A 25 mm tow pin rises through the deck of our vehicle. Dust and grit must not follow it down into its bearing. Design the ring that holds the wiper and finishes the opening.

Heights are from the top of the bearing's flange. The flange is 62 mm across and 8 mm thick, with four 5.5 mm holes on a 51 mm circle. The frame under it is 5 mm thick and has M5 threads in line with them. The rubber wiper is 25 × 33 × 5 mm and lies on the flange. The deck sheet reaches from 5 to 7 mm and has a 71 mm hole there. Lowered, the pin's end stops at 10 mm.

Trolley frames pass overhead, and hands and boots touch the deck. The pin must never rub on your part. It has to come off for a new wiper. Quantity: 400 a year.

The part is a ring with a stepped bore, so I turn it from free-cutting bar, drill and countersink it, and plate it with zinc.

It is 10 mm thick. That brings its top level with the lowered pin, so neither stands above the other, and 3 mm over the deck, so dirt swept across the deck doesn't run in. A 2 mm chamfer takes the edge off for boots.

From below, a pocket 33 mm wide and 5 mm deep traps the wiper against the flange. Above it the bore is 26 mm, which leaves the pin 0.5 mm all round; the bearing guides it, not this ring.

Four countersunk M5 screws go through ring and flange into the frame, so one set holds bearing, wiper and bezel. Their heads reach out to a 62 mm circle. With a 68 mm outside diameter the flat top is 64 mm wide and holds them, and 1.5 mm of gap remains to the deck's hole.

The part in CadQuery (millimetres):

```python
"""Pin bezel."""

from math import cos, radians, sin
import cadquery as cq

PIN_D = 25
LINEAR_PCD = 51
BEZEL_D, BEZEL_T, WIPER = 68, 10, (PIN_D, 33, 5)
CLEAR = {3: 3.4, 4: 4.5, 5: 5.5, 6: 6.6, 8: 9, 10: 11}         # ISO 273 clearance holes


def stepped(*steps, edge=0.5):
    """The (r, z) outline of a turned piece from (diameter, from, to) steps, chamfered at both ends; a negative edge for a bore."""
    line = [(d / 2, z) for d, z0, z1 in steps for z in (z0, z1)]
    (r0, z0), (r1, z1) = line[0], line[-1]
    return [(r0 - edge, z0), (r0, z0 + abs(edge)), *line[1:-1], (r1, z1 - abs(edge)), (r1 - edge, z1)]


BEZEL = ([(BEZEL_D / 2, 0), (BEZEL_D / 2, BEZEL_T - 2), (BEZEL_D / 2 - 2, BEZEL_T)],
         stepped((WIPER[1], 0, WIPER[2]), (PIN_D + 1, WIPER[2], BEZEL_T), edge=-0.3))


def circle_of(count, pcd, start=45):
    return [(pcd / 2 * cos(radians(start + 360 * k / count)), pcd / 2 * sin(radians(start + 360 * k / count))) for k in range(count)]


def countersink(body, face, spots, m, depth):
    """Clearance holes for ISO 10642 heads."""
    return body.copyWorkplane(face).pushPoints(spots).cskHole(CLEAR[m], 2 * 1.12 * m, 90, depth)


def section(outside, bore):
    """Half the section of a round piece, to be revolved about Z."""
    return cq.Workplane("XZ").polyline([*outside, *bore[::-1]]).close()


bezel = section(*BEZEL).revolve(360, (0, 0, 0), (0, 1, 0))
bezel = countersink(bezel, cq.Workplane("XY", origin=(0, 0, BEZEL_T)), circle_of(4, LINEAR_PCD), 5, BEZEL_T)

result = bezel
```
